Design the front cover sheet of a chain guard that faces the gangway beside a chip conveyor. People will lean on it; allow 100 N.

All positions are from the lower shaft's axis, x right and z up. The upper shaft is at (−169, 285). The chain's outside runs at radius 61.4 round the lower wheel and 33.3 round the upper one. For tensioning, the lower shaft moves 15 each way along x, and the upper one up to 11.5. Two spacers with M6 threads, at (−89, 95) and (20, −78), end on the plane where your sheet's inner side lies. The lower shaft's end stops 2.1 behind that plane. A rim strip will be welded round your sheet's edge. It must come off for chain service. One per machine, 30 a year.

The sheet has to cover the chain in every setting. I draw an arc of radius 100 round the lower shaft and one of 70 round the upper, joined by tangents. That leaves 100 − 61.4 = 38.6 and 70 − 33.3 = 36.7 outside the chain, more than either shaft can move.

It is laser cut from 1.9 mm DC01 and stays flat. The shaft's end is only 2.1 behind it, so the sheet must not bow far under a knee. The welded rim stiffens its whole edge, and the lower spacer supports it about 80 from the shaft.

Two plain 6.6 holes take M6 screws from the gangway side, so two screws free the cover. The upper spacer, 10 across flats, stands inside the chain's loop. At (−89, 95), with both shafts at the right end of their settings, it reaches 44.8 from their centre line, where the chain's inner edge runs at 41.2: the chain strikes it by 3.6. So I put the upper hole 25 further right, at (−64, 95), which leaves over 15 between spacer and chain. I ask the spacer's designer to move the spacer, and what carries it, by the same 25; the cover fits only then. The smooth outline has no corner to catch clothes. It is powder coated after the rim is welded on.

The part in CadQuery (millimetres):

```python
"""Chain guard face. x and z count from the machine's origin: the lower shaft is HEAD_SHAFT, at (5124, 770), and the upper one GEARMOTOR_AT. The gangway side is y = 0."""

import math
import cadquery as cq

SKIN = 1.9
CLEAR = {3: 3.4, 4: 4.5, 5: 5.5, 6: 6.6, 8: 9, 10: 11, 12: 13.5, 16: 17.5}  # ISO 273 medium
HEAD_SHAFT = (5124, 770)
GEARMOTOR_AT = (4955, 1055)
GUARD_R = (70, 100)
GUARD_SCREWS = [(5060, 865), (5144, 692)]  # the upper one's spacer stands inside the chain's loop, clear of it in every setting


def polar(r, angle):
    return r * math.cos(math.radians(angle)), r * math.sin(math.radians(angle))


SIDE_VIEW = "XZ"  # sketch axes x, z; drawn out toward -y


def two_wheels(radii):
    """The outline round a wheel on the gearmotor and one on the head shaft."""
    (a, b), (ra, rb) = (cq.Vector(*GEARMOTOR_AT), cq.Vector(*HEAD_SHAFT)), radii
    heading, lean = math.degrees(math.atan2((b - a).y, (b - a).x)), math.degrees(math.acos((ra - rb) / (b - a).Length))

    def rim(centre, r, angle):
        x, y = polar(r, heading + angle)
        return centre.x + x, centre.y + y

    return (
        cq.Workplane(SIDE_VIEW)
        .moveTo(*rim(a, ra, -lean))
        .lineTo(*rim(b, rb, -lean))
        .threePointArc(rim(b, rb, 0), rim(b, rb, lean))
        .lineTo(*rim(a, ra, lean))
        .threePointArc(rim(a, ra, 180), rim(a, ra, -lean))
        .close()
    )


def make_chain_guard_face():
    return (
        two_wheels(GUARD_R)
        .pushPoints(GUARD_SCREWS)
        .circle(CLEAR[6] / 2)
        .extrude(-SKIN)
    )


result = make_chain_guard_face()
```
